Each conveyor roller turns on a stub at its undriven end. There are 12 on a vehicle, 240 a year.

Datum is the inner end of the bearing's collar, with distances along the axis. Outward, the bearing has a 40 mm bore, 51 long, with its balls 33 out; set screws grip the shaft. A steel wall stands at 51, and nothing may touch it. Inward, the roller's tube begins at 8. Two discs, each 15 thick with a 45 mm bore, lie in the tube at 18 to 33 and at 168 to 183. They are welded to the stub first and slid in with it; then only the outer one is welded to the tube, and the inner one sits in the tube's bore with 0.1 mm of play. The stub joins both and must keep them square and at that distance.

The worst radial load is 11 kN at the bearing, and it reverses with every turn, at 43 rpm. The frame's width varies by a millimetre or two.

Two discs 150 mm apart hold the stub true; one weld alone would let it tilt. I turn it from S355 bar, which welds well, 237 long in all.

A 50 mm collar between the discs is 135 long and sets their distance, so no fixture has to. On each side of it the stub is 44.96 in diameter and slides into the 45 mm bores; it passes the inner disc by 6 mm to give the weld a ledge.

The journal is 39.97 in diameter and ends at 48, which keeps it 3 mm off the wall. Its shoulder stops 2 mm short of the bearing, so the bearing can be set to suit the frame.

Bending is highest at the outer disc: 11 kN x 51 mm = 561 N m, or 63 MPa. At the journal's shoulder it is 61 MPa. Both are moderate for plain bar under a load that reverses each turn. The weld at the outer disc is weaker: its toe sees a range of 2 x 63 = 126 MPa, and a fillet weld good for 71 MPa at two million cycles stands that for some 360,000 turns, or 140 hours at 43 rpm. So the weld sets the stub's life under the worst load, not the bar. A container's base, 3.2 m long, turns the 133 mm roller under load at most 8 times on its way in and 8 on its way out; 360,000 turns are thus some 22,000 containers, if each brings the worst load at every turn. The roller must be renewed by then, together with its stubs.

CAD program (build123d, mm):

```python
"""Idle stub."""

from functools import cache
from build123d import *

TUBE_GAP, END_FLOAT = 8, 2  # a bearing is set on its stub to suit the welded beams
STUB_D = 45
JOURNAL_D = 40
STUB_COLLAR = 50
IDLE_L = 48
DISC_T = 15
DISC_IN = 10
DISC_PITCH = 150


def outline(points, plane=Plane.XY):
    with BuildSketch(plane) as sketch:
        with BuildLine():
            Polyline(*points, close=True)
        make_face()
    return sketch.sketch


def turn(profile, mode=Mode.ADD):
    """Revolves a list of (radius, z) about z."""
    revolve(outline(profile, Plane.XZ), Axis.Z, mode=mode)


def stub_profile(steps):
    """(radius, z) of a roller's stub from its inner end out; z = 0 is the end of the bearing's collar."""
    r, outer = STUB_D / 2 - 0.02, -TUBE_GAP - DISC_IN - DISC_T
    inner, end = outer + DISC_T - DISC_PITCH, outer - DISC_PITCH - 6
    points = [(0, end), (r - 1, end), (r, end + 1), (r, inner), (STUB_COLLAR / 2, inner), (STUB_COLLAR / 2, outer), (r, outer), (r, -END_FLOAT)]
    for d, z in steps:
        points += [(d / 2, points[-1][1]), (d / 2, z - 1), (d / 2 - 1, z)]
    return points + [(0, points[-1][1])]


IDLE_STUB = stub_profile([(JOURNAL_D - 0.03, IDLE_L)])


@cache
def make_idle_stub():
    with BuildPart() as p:
        turn(IDLE_STUB)
    return p.part


result = make_idle_stub()
```
